- Moves 18 l/s against 200 Pa in a 60 mm axial fan at 16,000 rpm. Air flows from top to bottom, and the fan turns counter-clockwise seen from above.
- Heights are from the open lower rim of the steel rotor cup that it is fixed to. The cup is 30.6 mm across and 22.5 mm high. Its closed top has six 2 mm holes at radius 10.8 mm for holding this part, and six 3.2 mm air holes at radius 7 mm that must stay open. Inside it, the fixed windings reach a height of 18.5 mm and the rotor's magnet 19 mm.
- Duct: radius 28.86 mm at height 7.5, 29.0 mm at 21.5, flaring above.
- A fixed motor base, 34 mm across, ends 1 mm below the rim. A fixed grille begins at 28.3 mm.
- The rotor must reach G6.3, about 0.08 g·mm in each of two planes, by adding material. One plane is on this part.
- Up to 40 °C, V-0.
- 500,000 a year.

At radius 28.3 mm the tips run at 47 m/s, so the blades must be stiff and keep their shape. I use a V-0 grade of PBT-GF30 and mould it straight over the cup. Plastic runs through the six 2 mm holes and forms 3.2 mm heads inside, which hold the hub down and drive it.

The hub is 34 mm across, to match the fixed base, with 1.5 to 1.9 mm of plastic round the cup. Five twisted blades leave 0.55 mm to the duct at their trailing edges and 0.7 mm where the flare begins. Seen along the axis they don't overlap, so a plain two-plate mould opens between them. The parting climbs each blade, and the hub's draft reverses beneath it.

A 19 mm eye in the hub's top keeps the air holes open. Round it lie 28 pockets, 1.7 mm wide and 1.2 mm deep, at radius 12 mm. One filled 1 mm deep with putty of density 3 corrects about 0.08 g·mm, the size of the permitted error.

The model, in FreeCAD:

```python
"""Impeller. The steel cup is called the yoke here, and its open rim lies at z = 18.5."""

import math
import FreeCAD as App
import Part
from FreeCAD import Vector

DRAFT = 0.6
FAN_DEPTH = 38
RIM_HEIGHT = 6
TOP = 2 * RIM_HEIGHT + FAN_DEPTH
HUB_R = 17
BLADES, TIP_R, HUB_BOTTOM, HUB_TOP, HUB_ROUND, HUB_EYE_R = 5, 28.3, 18.5, 43, 3.5, 9.5
BLADE_BOTTOM = 26
BLADE_ROWS = [(BLADE_BOTTOM, 10, 13, 2), (31, 21, 25, 3), (35, 34, 39, 3.5), (38.5, 50, 56, 3.6), (42.5, 70, 77, 3.4)]  # z, angle at root and tip, width
BLADE_EDGE, BLADE_NOSE = [(16, 38.5), (TIP_R, 42)], (51, 76)  # leading edge: radius and z; angle at root and tip
BALANCE_HOLES, BALANCE_R, BALANCE_D, BALANCE_DEPTH = 28, 12, 1.7, 1.2
YOKE_BORE, YOKE_T, YOKE_BEND, YOKE_TOP = 29, 0.8, 2, 41
VENTS = 6
KEY_R, KEY_D, KEY_HEAD_D = 10.8, 2, 3.2  # the hub's plastic runs through the yoke and forms heads under it


def polar(r, angle):
    return r * math.cos(math.radians(angle)), r * math.sin(math.radians(angle))


def turned(points):
    """Revolves a profile of (radius, z)."""
    profile = Part.makePolygon([Vector(r, 0, z) for r, z in [*points, points[0]]])
    return Part.Face(profile).revolve(Vector(0, 0, 0), Vector(0, 0, 1), 360)


def drafted(z, d, amount, angle):
    """A disc extruded from level z with sides that lean in."""
    end_r = d / 2 - abs(amount) * math.tan(math.radians(angle))
    return Part.makeCone(d / 2, end_r, abs(amount), Vector(0, 0, z), Vector(0, 0, amount))


def between(z, first, second):
    """The level outline between two arcs, each through three points of (radius, angle)."""
    a, b = ([Vector(*polar(*point), z) for point in line] for line in (first, second))
    return Part.Wire([
        Part.Arc(a[0], a[1], a[2]).toShape(),
        Part.LineSegment(a[2], b[2]).toShape(),
        Part.Arc(b[2], b[1], b[0]).toShape(),
        Part.LineSegment(b[0], a[0]).toShape(),
    ])


def lofted(outlines):
    return Part.makeLoft(outlines, True, False, False, 8)


def beside(line, distance):
    return [(r, angle + math.degrees(distance / r)) for r, angle in line]


def blade_line(root, tip):
    return [(HUB_R - 1.5, root), (22.5, root + 0.31 * (tip - root)), (TIP_R + 2, tip)]


def under_blade():
    """The room below one blade, which the lower mould half forms."""
    (top, *edge, _), ((r0, z0), (r1, z1)) = BLADE_ROWS[-1], BLADE_EDGE
    room = lofted([between(z, blade_line(root, tip), beside(blade_line(*edge), 1.4 + 0.06 * (top - z))) for z, root, tip, _ in BLADE_ROWS])
    return room.common(turned([(r0, z0), (r1 + 0.4, z1 + 0.4 * (z1 - z0) / (r1 - r0)), (r1 + 2.7, 0), (r0, 0)]))


def hub_keys():
    return [polar(KEY_R, (k + 0.5) * 360 / VENTS) for k in range(VENTS)]


def round_top(shape, z, radius):
    """Fillets the edges that lie at level z."""
    return shape.makeFillet(radius, [e for e in shape.Edges if abs(e.CenterOfMass.z - z) < 0.001])


def cup(wall, bottom=HUB_BOTTOM):
    """The room in the yoke, grown by wall."""
    top = YOKE_TOP - YOKE_T + wall
    room = Part.makeCylinder(YOKE_BORE / 2 + wall, top - bottom, Vector(0, 0, bottom))
    return round_top(room, top, YOKE_BEND + wall)


def per_blade(part):
    return [part.rotated(Vector(0, 0, 0), Vector(0, 0, 1), k * 360 / BLADES) for k in range(BLADES)]


# under each blade the hub's draft runs the other way
land = drafted(BLADE_BOTTOM, 2 * HUB_R + 0.1, HUB_TOP - BLADE_BOTTOM, -DRAFT).common(under_blade())

nose = blade_line(*BLADE_NOSE)
blade = (
    lofted([between(z, beside(blade_line(root, tip), -w / 2), beside(blade_line(root, tip), w / 2)) for z, root, tip, w in BLADE_ROWS])
    .common(turned([*BLADE_EDGE, (TIP_R, HUB_BOTTOM), (BLADE_EDGE[0][0], HUB_BOTTOM)]))
    .cut(Part.Face(between(0, nose, beside(nose, 5))).extrude(Vector(0, 0, TOP)))
)
land = land.cut(blade)

impeller = drafted(BLADE_BOTTOM, 2 * HUB_R, HUB_BOTTOM - BLADE_BOTTOM, 1).fuse(
    drafted(BLADE_BOTTOM, 2 * HUB_R, HUB_TOP - BLADE_BOTTOM, 1)
)
impeller = round_top(impeller, HUB_TOP, HUB_ROUND)
impeller = impeller.fuse(per_blade(blade) + per_blade(land)).cut(cup(YOKE_T))

keys = [Part.makeCylinder(KEY_D / 2, YOKE_T, Vector(x, y, YOKE_TOP - YOKE_T)) for x, y in hub_keys()]
head = drafted(YOKE_TOP - YOKE_T, KEY_HEAD_D, -1, 5)
heads = [head.translated(Vector(x, y, 0)) for x, y in hub_keys()]
impeller = impeller.fuse(keys + heads)

impeller = impeller.cut(drafted(HUB_TOP, 2 * HUB_EYE_R, YOKE_TOP - HUB_TOP, 3))
balance_holes = [
    Part.makeCylinder(
        BALANCE_D / 2,
        BALANCE_DEPTH,
        Vector(*polar(BALANCE_R, k * 360 / BALANCE_HOLES), HUB_TOP - BALANCE_DEPTH),
    )
    for k in range(BALANCE_HOLES)
]

result = impeller.cut(balance_holes).removeSplitter()
Part.show(result)
```
